The coloured front sheet of a scale's keypad. It is bonded on a rubber mat whose keys stand through it, and protects the mat between them. Datum: centre of the recess; x right, y up, in mm.

- The recess in the metal bezel is 257.6 × 153.6, corners R 3.5. Above the mat 0.5 of depth remains.
- Display opening: 96 × 52, centred at (−41, 19).
- Round keys, 13 in diameter:
  - x = −78 and every 17.3 to −8.8, at y = −22;
  - x = 35, at y = 1, 19.5 and 38;
  - x = 63, 81.5 and 100, each at y = 47, 28.3, 9.6 and −9.1.
- One cross-shaped key at (34, −37), 45 over its rounded arms, each 15 wide, with R 4 in the four inner corners.
- Keys must sink without rubbing.
- Fingers, dust and wiping with mild cleaner.
- 200 a year.

Polycarbonate sheet is tough enough for daily fingers and comes coloured through, so wear does not show as it would on paint. At 0.5 mm it fills the depth left above the mat and ends flush with the bezel, with no edge to pick at.

The outline is 257 × 153, which leaves 0.3 mm all round in the recess for easy placing.

Every key opening is 0.8 mm larger than its key on each side. Round keys thus get 14.6 mm holes, and the cross gets one opening of its own shape. The gap lets a key sink freely even when the sheet is bonded a little off centre. More would weaken the strips between neighbouring keys, which are 2.7 mm wide in the closest row.

The display opening has R 2 corners that do not start a tear. Cutting from flat sheet needs no tool at this volume.

The model, in CadQuery:

```python
"""Fascia."""

import cadquery as cq

FASCIA = (257, 153)
FASCIA_T = 0.5
FASCIA_R = 3.2
SCREEN, SCREEN_AT = (96, 52), (-41, 19)
KEY_D = 13
KEY_CLEAR = 0.8
ARROWS_AT, ARROW_PITCH, ARROW_W, ARROW_BLEND = (34, -37), 15, 15, 4
ROUND_KEYS = [*[(-78 + 17.3 * k, -22) for k in range(5)], *[(35, 1 + 18.5 * k) for k in range(3)], *[(63 + 18.5 * i, 47 - 18.7 * j) for j in range(4) for i in range(3)]]


def slab(size, radius, low, high, at=(0, 0)):
    """A rectangle with round corners between two heights."""
    return (
        cq.Workplane("XY", origin=(*at, low))
        .rect(*size)
        .extrude(high - low)
        .edges("|Z")
        .fillet(radius)
    )


def key_cutters(height, grown=0):
    """The round keys, and the one cross that holds the four arrows and the enter key."""
    x, y = ARROWS_AT
    width = ARROW_W + 2 * grown
    length = 2 * ARROW_PITCH + width
    plane = cq.Workplane("XY", origin=(x, y, 0))
    across = plane.slot2D(length, width).extrude(height)
    upright = plane.slot2D(length, width, 90).extrude(height)

    # the four inner corners lie nearer the middle than the slots' round ends
    reach = ARROW_PITCH - 1
    arrows = (
        across.union(upright)
        .edges("|Z")
        .edges(cq.selectors.BoxSelector((x - reach, y - reach, -1), (x + reach, y + reach, height + 1)))
        .fillet(ARROW_BLEND - grown)
    )
    round_keys = cq.Workplane("XY").pushPoints(ROUND_KEYS).circle(KEY_D / 2 + grown).extrude(height)
    return arrows, round_keys


arrows, round_keys = key_cutters(FASCIA_T, KEY_CLEAR)

result = (
    slab(FASCIA, FASCIA_R, 0, FASCIA_T)
    .cut(slab(SCREEN, 2, 0, FASCIA_T, SCREEN_AT))
    .cut(arrows)
    .cut(round_keys)
)
```
